A long shaft carries the turn of a robot's last axis from a motor in the elbow to a mitre gear in the wrist. Count from the motor shaft's end. A keyed coupling sleeve of 19 mm bore reaches to 24 mm. A 15 x 28 x 7 bearing sits at 847 to 854 mm, and after a 1 mm shim comes the mitre gear, its 15 mm bore 18 mm long, pressed on a key and held by an end screw.

The shaft runs inside another turning tube. The tube's bore is 25 mm, and 26 mm from 693 mm to the front bearing. It turns at up to 2,975 rpm and passes 12.9 N m at peak, reversing. 400 a year are needed.

Strength is easy here: 12.9 N m makes about 20 MPa in the plain Ø15 end. Whirling is the problem. Held only at sleeve and front bearing, a 20 mm bar spans 826 mm and would whirl near 3,500 rpm.

A 17 x 26 x 5 steady bearing at 697 mm, almost as far back as its seat allows, cuts the span to 675 mm. With pinned ends that gives 5,300 rpm, and the stiff sleeve raises it further.

The shaft is 871.5 mm of straightened bright 42CrMo4 bar. Its 20 mm body stays as drawn and has 2.5 mm of room all round. Only the ends are turned: 19 mm for the sleeve, and 17 mm then 15 mm at the front. The neck between the bearings is 0.04 mm under size, so the steady bearing slides over it to its seat. The seats for bearings and gear are ground. Two keyways and an M6 end thread finish it.

CAD program (FreeCAD, mm):

```python
"""J6 shaft: it turns the robot's last axis. z runs along it toward the wrist and counts from the elbow's axis, J3; the motor shaft's end lies at z = 138."""

import math

import FreeCAD as App
import Part
from FreeCAD import Vector

WRIST_X = 1030  # J3 to the wrist centre, along the forearm
PLAY = 0.04  # off the diameter of the end that slides into the sleeve, and of the neck that the steady bearing slides over
KEY_GRIP = 0.02  # off a shaft's keyway: P9
LEAD_IN = 0.5
DRILL_POINT = 140

M6_PITCH, M6_CORE = 1, 5


def spun(points):
    """A body of revolution about z, through (radius, height)."""
    outline = [Vector(r, 0, z) for r, z in points]
    face = Part.Face(Part.makePolygon(outline + outline[:1]))
    return face.revolve(Vector(0, 0, 0), Vector(0, 0, 1), 360)


def tapped(z, d, core, pitch, depth):
    """The room of a threaded hole that goes down from z, with its core hole."""
    drilled = depth + 2 * pitch
    point = 1 / math.tan(math.radians(DRILL_POINT / 2))
    return spun([
        (0, z - drilled - point * core / 2),
        (core / 2, z - drilled),
        (core / 2, z - depth),
        (d / 2, z - depth),
        (d / 2, z),
        (0, z),
    ])


WRIST_MOTOR_SHAFT, WRIST_MOTOR_REACH = 19, 57
MID_MOTOR_X = 81

# DIN 6885 A: width, length, depth in the shaft
SLEEVE_KEY = (6, 20, 3.5)
SMALL_KEY = (5, 16, 3)
SMALL_BEARING = (15, 28, 7)
WASHER_6 = (6.4, 18, 1.6)
SHIM_T = 1  # DIN 988; chosen by measure, to set the mitre gear's backlash


def keyway(key, d, z):
    """The room of a keyway on the +x side of a shaft, centred at height z."""
    width, length, in_shaft = key
    r = (width - KEY_GRIP) / 2
    h = length / 2 - r
    x = d / 2 - in_shaft
    a, b = Vector(x, r, z - h), Vector(x, r, z + h)
    c, e = Vector(x, -r, z + h), Vector(x, -r, z - h)
    slot = Part.Wire([
        Part.LineSegment(a, b).toShape(),
        Part.Arc(b, Vector(x, 0, z + length / 2), c).toShape(),
        Part.LineSegment(c, e).toShape(),
        Part.Arc(e, Vector(x, 0, z - length / 2), a).toShape(),
    ])
    return Part.Face(slot).extrude(Vector(in_shaft + 0.5, 0, 0))


J6_SHAFT_D = 20
STEADY_BEARING, STEADY_X = (17, 26, 5), 835  # 4 in front of where the outer tube's 26 mm bore begins

MITRE_FRONT, MITRE_SEAT = -19, -37
SMALL_SHOULDER, SMALL_END = MITRE_SEAT - SHIM_T - SMALL_BEARING[2], MITRE_FRONT - 0.5

J6_SHAFT_X = MID_MOTOR_X + WRIST_MOTOR_REACH + 1
J6_SHAFT_END = WRIST_X + SMALL_END
J6_NECK_D, J6_NECK_END = STEADY_BEARING[0] - PLAY, WRIST_X + SMALL_SHOULDER

sleeve_r = (WRIST_MOTOR_SHAFT - PLAY) / 2
shaft_r = J6_SHAFT_D / 2
steady_r = STEADY_BEARING[0] / 2
steady_end = STEADY_X + STEADY_BEARING[2] + 2
neck_r = J6_NECK_D / 2
mitre_r = SMALL_BEARING[0] / 2

# The half section, anticlockwise, with a lead-in on each square outside corner
J6_SHAFT = spun([
    (0, J6_SHAFT_X),
    (sleeve_r - LEAD_IN, J6_SHAFT_X),
    (sleeve_r, J6_SHAFT_X + LEAD_IN),
    (sleeve_r, J6_SHAFT_X + 26),
    (shaft_r, J6_SHAFT_X + 26),
    (shaft_r, STEADY_X - LEAD_IN),
    (shaft_r - LEAD_IN, STEADY_X),
    (steady_r, STEADY_X),
    (steady_r, steady_end),
    (neck_r, steady_end),
    (neck_r, J6_NECK_END - 0.2),
    (neck_r - 0.2, J6_NECK_END),
    (mitre_r, J6_NECK_END),
    (mitre_r, J6_SHAFT_END - LEAD_IN),
    (mitre_r - LEAD_IN, J6_SHAFT_END),
    (0, J6_SHAFT_END),
])

# An M6 x 12 screw and its washer hold a gear on the end of the shaft, which stops 0.5 short
screw_grip = WASHER_6[2] + 0.5
thread_depth = math.ceil(12 - screw_grip + 1.5 * M6_PITCH)

sleeve_keyway = keyway(SLEEVE_KEY, WRIST_MOTOR_SHAFT, J6_SHAFT_X + 12)
mitre_keyway = keyway(SMALL_KEY, SMALL_BEARING[0], WRIST_X + MITRE_SEAT + 1 + SMALL_KEY[1] / 2)
end_thread = tapped(J6_SHAFT_END, 6, M6_CORE, M6_PITCH, thread_depth)

result = J6_SHAFT.cut(sleeve_keyway).cut(mitre_keyway).cut(end_thread)
Part.show(result)
```
